In a terminal block, this part hangs on a fixed-height screw and climbs it to press a wire up against a copper bar. We need 4,000,000 a year. The datum is the screw's axis and the bar's underside; the wire enters from +x.

- Bar: 5.7 x 2 mm, edges bevelled 0.8 mm at 45 degrees below and 0.75 x 0.4 mm above. The part slides over its end.
- Screw: M4 x 0.7, tip on the bar's top, head from z = 12.5. Three pitches must engage.
- Open, it passes a 5.3 mm pin under the bar. Closed, it grips a 1.4 mm wire.
- Load: 1.5 kN, at times 2.4 kN.
- Pocket: x from -4.3 to 4.2, 9.2 mm wide. Below the bar it reaches x = 4.9 and, at the entry end, z = -13.
- The entry's sill is at z = -5.4. With the part raised, no wire may slip underneath.

The load has to close in metal round bar and wire, so I fold S355 strip into a box. With 1.2 mm walls it is 8.6 mm wide outside and 6.2 mm inside, which clears both bar and pin. One layer of strip holds under two pitches of thread. I therefore overlap the ends as a double roof and tap both layers together, for 2.2 mm of thread. A tongue on the inner layer sits in a window of the opposite wall.

The floor is a vee trough with 45 degree flanks. It centres the wire and closes to 0.45 mm against the bar's bevels. A 2.8 mm rib runs round the bottom bends to stiffen the trough; it is upset solid, since a hollow behind it would hold the folding mandrel.

A tail drops 5.2 mm from the entry end and blocks the space below as the yoke rises. Case-hardening gives the trough and thread a hard skin. The highest torque still needs a test.

CAD program (build123d, mm):

```python
"""Yoke, about the screw's axis. Here z = 0 is the trough's floor: with the yoke open, the bar's underside, the brief's datum, lies at z = 6.
BAR_Z, BAR_TOP and YOKE_Z are heights in the terminal block's housing."""

from build123d import *

BAR_Z = 26
BAR_T = 2
BAR_TOP, BAR_PLAY = BAR_Z + BAR_T, 0.1
THREAD = 4
STRIP, BEND_R, LAP_GAP, CORNER_R = 1.2, 1, 0.2, 0.3
YOKE_L, YOKE_W, YOKE_Z = 7.8, 8.6, 20
FLANK, OUTER_FLANK, TROUGH_FROM, TROUGH_TO = 1.5, 2.5, -2.2, 2.3  # the trough's flanks rise at 45 degrees
RIB_W, RIB_R, RIB_EDGE_R = 2.8, 1.4, 0.5  # the rib is solid: a hollow behind it would hold the mandrel
INSIDE = YOKE_W / 2 - STRIP
FLOOR, SOLE = INSIDE - FLANK, YOKE_W / 2 - OUTER_FLANK
TROUGH_IN = [(INSIDE, FLANK, BEND_R), (FLOOR, 0, BEND_R)]
TROUGH_OUT = [(YOKE_W / 2, OUTER_FLANK - STRIP, BEND_R), (SOLE, -STRIP, BEND_R)]
ROOF = BAR_TOP + BAR_PLAY / 2 - YOKE_Z
LID = ROOF + STRIP + LAP_GAP
WALL_FOOT, ROOF_END = 1.4, 2.45
WALL_CHAMFER = [(YOKE_L / 2, 1.6), (TROUGH_TO, -0.2)]
WINDOW_W, WINDOW_SILL, LOCK_SILL, WINDOW_Y, LOCK_W, SILL_CROWN = 3.1, 7.15, 7.7, 2.6, 2.6, 0.2
PILOT_D, PILOT_Z = 2.9, 4.8
NICK_D, NICK_DEPTH, COUNTERSINK = 1.4, 0.5, 4.4  # both kept shallow, to leave metal round the thread
TAIL_X, TAIL_DROP = TROUGH_TO + BEND_R + STRIP, 5.2
TAIL_EDGE = [(FLOOR, 0), (SOLE, -STRIP), (2.7, -STRIP - BEND_R), (2.9, -3.3), (1.1, -TAIL_DROP)]
CUT = Mode.SUBTRACT


def outline(corners):
    """A face through corners (u, v), or (u, v, radius) where they are round."""
    face = Face(Wire.make_polygon([c[:2] for c in corners]))
    for u, v, radius in (c for c in corners if len(c) == 3):
        face = face.fillet_2d(radius, face.vertices().sort_by_distance((u, v))[:1])
    return face if face.normal_at().Z > 0 else -face


def sided(corners, side):
    return [(side * u, *rest) for u, *rest in corners]


def whole(half):
    return half + sided(half, -1)[::-1]


def yoke_form():
    """The yoke without its holes."""
    inner, outer, end, side, top = BEND_R, BEND_R + STRIP, YOKE_L / 2, YOKE_W / 2, LID + STRIP
    with BuildPart() as form:
        # The rib runs square round the bottom, flush with walls and floor
        with BuildSketch(Plane.YZ):
            add(outline(whole([(side, PILOT_Z), (side, -STRIP, RIB_R)])))
        extrude(amount=RIB_W / 2, both=True)
        fillet(form.edges().filter_by(Plane.YZ).sort_by(Axis.Z)[:-2], RIB_EDGE_R)
        with BuildSketch(Plane.YZ):
            add(outline(whole([(INSIDE, ROOF), *TROUGH_IN])))
        extrude(amount=end, both=True, mode=CUT)
        # One strip, folded from the lid round the vee trough to the roof
        with BuildSketch(Plane.YZ):
            add(outline([(side, top), (-side, top, outer), *whole(TROUGH_OUT)[::-1], (side, ROOF + STRIP, outer), (0, ROOF + STRIP),
                         (0, ROOF), (INSIDE, ROOF, inner), *whole(TROUGH_IN), (-INSIDE, LID, inner), (side, LID)]))
        extrude(amount=end, both=True)
        with BuildSketch(Plane.XZ):
            add(outline([(end, top), *WALL_CHAMFER, (TROUGH_TO, -STRIP),
                         (TROUGH_FROM, -STRIP), (TROUGH_FROM, WALL_FOOT, CORNER_R), (-end, WALL_FOOT, CORNER_R), (-end, top)]))
        extrude(amount=side, both=True, mode=Mode.INTERSECT)
        # The roof's free end with its lock tongue
        with BuildSketch(Plane.XY.offset(ROOF)):
            add(outline(whole([(end, 0), (end, -ROOF_END, CORNER_R), (LOCK_W / 2, -ROOF_END), (LOCK_W / 2, -side)])))
        extrude(amount=STRIP)
        # Guard tail: it sweeps out and down from the floor
        with BuildPart():
            with BuildSketch(Plane.XZ):
                add(outline([(0, 0), (TAIL_X, 0, outer), (TAIL_X, -TAIL_DROP), (TAIL_X - STRIP, -TAIL_DROP), (TAIL_X - STRIP, -STRIP, inner), (0, -STRIP)]))
            extrude(amount=side, both=True)
            with BuildSketch(Plane.YZ):
                add(outline(whole(TAIL_EDGE)))
            extrude(amount=TAIL_X, mode=Mode.INTERSECT)
        # Nicks in the lid's edges
        with BuildSketch(Plane.XY.offset(LID)), GridLocations(YOKE_L + NICK_D - 2 * NICK_DEPTH, 0, 2, 1):
            Circle(NICK_D / 2)
        extrude(amount=STRIP, mode=CUT)
    return form.part


def yoke_windows():
    """The openings in the upper bends: the wall's side, and corners (x, z). The lock tongue rests on the crown of its window's sill."""
    x, tongue = WINDOW_W / 2, LOCK_W / 2
    return [(1, whole([(x, WINDOW_SILL, CORNER_R), (x, LID)])),
            (-1, whole([(x, LID + 2 * STRIP), (x, LOCK_SILL, CORNER_R), (SILL_CROWN, ROOF), (tongue, ROOF), (tongue, ROOF + STRIP)]))]


with BuildPart() as yoke:
    add(yoke_form())
    for way, corners in yoke_windows():
        with BuildSketch(Plane.XZ.offset(-way * WINDOW_Y)):
            add(outline(corners))
        extrude(amount=-way * INSIDE, mode=CUT)
    # Pilot hole, and the thread through lid and roof
    with BuildSketch(Plane.XZ), Locations((0, PILOT_Z)):
        Circle(PILOT_D / 2)
    extrude(amount=-YOKE_W / 2, mode=CUT)
    with Locations((0, 0, LID + STRIP)):
        CounterSinkHole(THREAD / 2, COUNTERSINK / 2, 3 * STRIP, 90)

result = yoke.part
```
